A robot's arm slides on two guide bars through a lifting carriage, and this piece holds the rear bearings of both. Datum: the axis of the carriage's rear lift sleeve, at mid-height between the guide bars; x to the right, y to the rear, z up.

It joins the sleeve's flat at x −62, which is 51 mm wide and 450 mm tall. The guide bars run along y at x −110, z ±160, in bushings 75 mm in diameter and 100 mm long whose outer ends lie at y 82, each under a 108 mm cap screwed on a 92 mm circle. Each bushing pushes with up to 2.5 kN. Between them pass an 80 mm tube at x −110, z 35, with a 4 × 30 mm rail on its left, and a chain 15 mm wide and 36 mm high at x −110, z −57. Two fixed switches with faces at x −177, y 18 must see the piece's edge from z −173 to 173. A bracket for a cable box joins its rear at x −155, z −60. Twelve a year.

The bushings are 100 mm long, so I take S355 plate 110 mm thick and flame-cut the outline. The piece is then seat, wall and switch flag in one. At twelve a year a casting would not pay for its pattern.

The way for tube and chain opens toward the sleeve. That leaves two seams of about 130 mm, one beside each bushing, where the load goes over. Left of the tube the plate narrows to 15 mm, which only ties the halves together.

The tube's way is 94 mm across and set 3 mm to the left, so that the rail passes as well. The left edge stands at x −175, 2 mm from the switches, and is straight for 173 mm up and down. Beyond that it slopes in around the seats, with 17.5 mm of steel over each bushing.

Welding pulls the wall out of line, so the 75 mm seats are bored afterwards on the welded carriage.

The model, in FreeCAD:

```python
"""Rear wall. x and z are the brief's; y = 0 lies 190 in front of the rear sleeve's axis."""

import math

import FreeCAD as App
import Part
from FreeCAD import Vector

Y = Vector(0, 1, 0)
LEAD = 0.8  # lead-in chamfer
EDGE_BREAK = 0.3  # on cut edges that a hand meets, before painting
PITCH = {3: 0.5, 4: 0.7, 5: 0.8, 6: 1, 8: 1.25, 10: 1.5, 12: 1.75, 16: 2, 20: 2.5}
COLUMN_Y = -100
LIFT_X = 140
ARM_X, ARM_Z, BAR_GAP, UPPER_BAR, CHAIN_DROP = 30, 1220, 320, 125, 92
CARRIAGE = Vector(LIFT_X, COLUMN_Y, ARM_Z + UPPER_BAR - BAR_GAP / 2)
ARM_DX, TUBE_DZ = ARM_X - LIFT_X, ARM_Z - CARRIAGE.z
CHAIN_DZ = TUBE_DZ - CHAIN_DROP
SLEEVE_FLATS = 124
BOSS_FLATS, BOSS_CORE, BOSS_REAR = 110, 54, 272
REAR_WALL_IN = 162
WALL_EDGE = -175
CHAIN_WAY = (28, 46, 10.5)
TUBE_WAY, TUBE_WAY_DX = 94, ARM_DX - 3  # off centre, to pass the cam rail
ARM_BUSH = (75, 100)
ARM_CAP = (108, 8, 92)


def circle(centre, pcd, count, start=45):
    """Points about a centre, in the plane square to Y."""
    angles = [math.radians(start + 360 * k / count) for k in range(count)]
    return [centre + Vector(pcd / 2 * math.cos(a), 0, pcd / 2 * math.sin(a)) for a in angles]


def holes(points, d, depth):
    """Holes into a face that looks along Y."""
    return [Part.makeCylinder(d / 2, depth, p, -Y) for p in points]


def bores(points, d, depth):
    """Fitting holes, with a lead-in."""
    leads = [Part.makeCone(d / 2 + LEAD, d / 2, LEAD, p, -Y) for p in points]
    return holes(points, d, depth) + leads


def tap_drill(d, pitch):
    return round(d - pitch + 0.01, 1)


def taps(points, d, depth):
    """Blind threads, and the tap drill's way beyond them."""
    pitch = PITCH[d]
    return holes(points, d, depth) + holes(points, tap_drill(d, pitch), depth + 3 * pitch)


CARRIAGE_HALF = BAR_GAP / 2 + BOSS_FLATS / 2
WALL_KNEE = ARM_DX - BOSS_FLATS / 2 * math.tan(math.pi / 8)
WALL_FLAT = CARRIAGE_HALF + WALL_EDGE - WALL_KNEE  # half the edge of the carriage's wall, which the lift's switches see


def bush_seats(mouths, bush, cap):
    threads = [p for mouth in mouths for p in circle(mouth, cap[2], 4)]
    return bores(mouths, *bush) + taps(threads, 6, 15)


def carriage_wall(edge, start, end):
    """The ways of tube and chain are open toward the sleeve."""
    wide, high, radius = CHAIN_WAY
    left, low, top = ARM_DX - wide / 2, CHAIN_DZ - high / 2, TUBE_DZ + TUBE_WAY / 2
    meet = TUBE_DZ - math.sqrt((TUBE_WAY / 2) ** 2 - (left - TUBE_WAY_DX) ** 2)
    bend = radius * (1 - math.sqrt(0.5))

    def at(x, z):
        return Vector(x, start, z)

    half = [(edge, CARRIAGE_HALF), (WALL_KNEE, CARRIAGE_HALF), (WALL_EDGE, WALL_FLAT)]
    points = [(TUBE_WAY_DX, top), (edge, top)]
    points += half + [(x, -z) for x, z in half[::-1]]
    points += [(edge, low), (left + radius, low)]
    edges = Part.makePolygon([at(x, z) for x, z in points]).Edges
    edges += [
        Part.Arc(at(left + radius, low), at(left + bend, low + bend), at(left, low + radius)).toShape(),
        Part.LineSegment(at(left, low + radius), at(left, meet)).toShape(),
        Part.Arc(at(left, meet), at(TUBE_WAY_DX - TUBE_WAY / 2, TUBE_DZ), at(TUBE_WAY_DX, top)).toShape(),
    ]
    return Part.Face(Part.Wire(edges)).extrude(Y * (end - start))


wall = carriage_wall(-SLEEVE_FLATS / 2, REAR_WALL_IN, BOSS_REAR)

# The outlines of the front and rear faces
rims = [e for e in wall.Edges if abs(e.Vertexes[0].Y - e.Vertexes[-1].Y) < 1e-6]
wall = wall.makeChamfer(EDGE_BREAK, rims)

mouths = [Vector(ARM_DX, BOSS_REAR, side * BAR_GAP / 2) for side in (-1, 1)]
wall = wall.cut(holes(mouths, BOSS_CORE, BOSS_REAR - REAR_WALL_IN) + bush_seats(mouths, ARM_BUSH, ARM_CAP))

result = wall
Part.show(result)
```
